Ten cable bundles enter a drone's electronics housing through one opening, and this part keeps spray and wash water out round all of them. The opening stands on a sponge-covered deck; it is 144 mm wide at the bottom, 142 mm at the top and 29.4 mm high, and the housing is lowered over it after the cables are laid. The opening's roof covers the part's whole thickness, but its sides are only the edges of the housing's 2.2 mm wall. From the middle of the bottom edge, as sideways and up, the bundles lie at: 18.4 mm across at 0, 14.6; 7.7 mm at -38, 22.6; 11 mm at ±26.5 and ±50, 12.6; 1.8 mm at ±66, 15.6 and 20.6. Many already carry plugs bigger than their cables. 3,000 machines a year.

A rigid plate would need a gland for every cable, and the plugs wouldn't pass. A soft block can be cut open to each hole, the cable pressed in from the side, and the cut closed again by the housing. EPDM suits water and weather, and the block is moulded in one shot.

It is 8 mm thick. Its sides stand about 0.6 mm beyond the opening on each side and its top 1 mm above it, so that lowering the housing should squeeze the rubber all round and shut the slits. The sides taper with the opening, and the housing slides down without dragging the block along.

The wall alone would barely hold the sides. At the foot the block's outer face lies 1 mm inside the wall's, so the 2.2 mm wall grips only 1.2 mm of the 8 mm thickness, and a block set that much too far in would let water past. The housing's designer is therefore asked for a rib down each side of the opening, flush with its edge, as high as the opening and 2 mm thick at the foot, reaching 7 mm further in from the wall. Wall and rib then cover 1.2 + 7 = 8.2 mm, so that the whole thickness is squeezed. The block's sides run straight through to meet the ribs, and its seal depends on them.

Each hole is moulded to its bundle's size. At least 3 mm of rubber remains between the closest pair, the thin aerial cables. Holes and edges have 0.6 degrees of draft through the thickness. Bundles of several wires still need sealant between the wires.

The part in CadQuery (millimetres):

```python
"""Cable entry, in the drone's coordinates: X forward through the block, Y to the left, Z up from the ground.

The middle of the opening's bottom edge, at half the block's thickness, is at (210, 0, 270.4).
The slits to the holes are cut with a knife after moulding and are not drawn.
"""

import cadquery as cq

ARM_Z = 276  # height of the arms' axes and of the frame's middle
SIDES = {-1: "right", 1: "left"}
SPONGE_GAP = 1.4
FRAME_H = 50
CHANNEL_T = 5
FRAME_TOP = FRAME_H / 2
CROSS_T = 10
CROSS_Z = CHANNEL_T + CROSS_T / 2 - FRAME_TOP
DECK_T = 3
BUNDLES = {"battery": 18.4, "arm": 11, "rear arm": 12.6, "spray": 7.7, "atomizer": 6.4, "pump": 6.2, "bus": 2.2, "coax": 1.8}  # across
NOSE_WALL = 2.2
PORCH_TOP = 302
ENTRY_X = 210
ENTRY_T = 8
ENTRY_HALF = 72
NOSE_Z = ARM_Z + CROSS_Z + CROSS_T / 2
NOSE_FLOOR = NOSE_Z + DECK_T
NOSE_SEAT = NOSE_FLOOR + SPONGE_GAP
ENTRIES = {"battery": (0, 285, "battery"), "spray": (-38, 293, "spray"),
           **{name.format(side): (s * y, z, kind) for s, side in SIDES.items() for name, y, z, kind in (
               ("front {}", 50, 283, "arm"), ("rear {}", 26.5, 283, "arm"), ("{} RTK", 66, 291, "coax"), ("{} radio", 66, 286, "coax"))}}


def both_sides(half):
    return [*half, *[(-y, z) for y, z in half[::-1]]]


top = PORCH_TOP - NOSE_WALL + 1
side = [(ENTRY_HALF + 0.6, NOSE_SEAT), (ENTRY_HALF - 0.4, top)]
entry = (
    cq.Workplane("YZ", origin=(ENTRY_X - ENTRY_T / 2, 0, 0))
    .polyline(both_sides(side))
    .close()
    .extrude(ENTRY_T, taper=0.6)
)
for y, z, kind in ENTRIES.values():
    hole = (
        cq.Workplane("YZ", origin=(ENTRY_X + ENTRY_T / 2, 0, 0))
        .moveTo(y, z)
        .circle(BUNDLES[kind] / 2)
        .extrude(-ENTRY_T, taper=0.6)
    )
    entry = entry.cut(hole)

result = entry
```
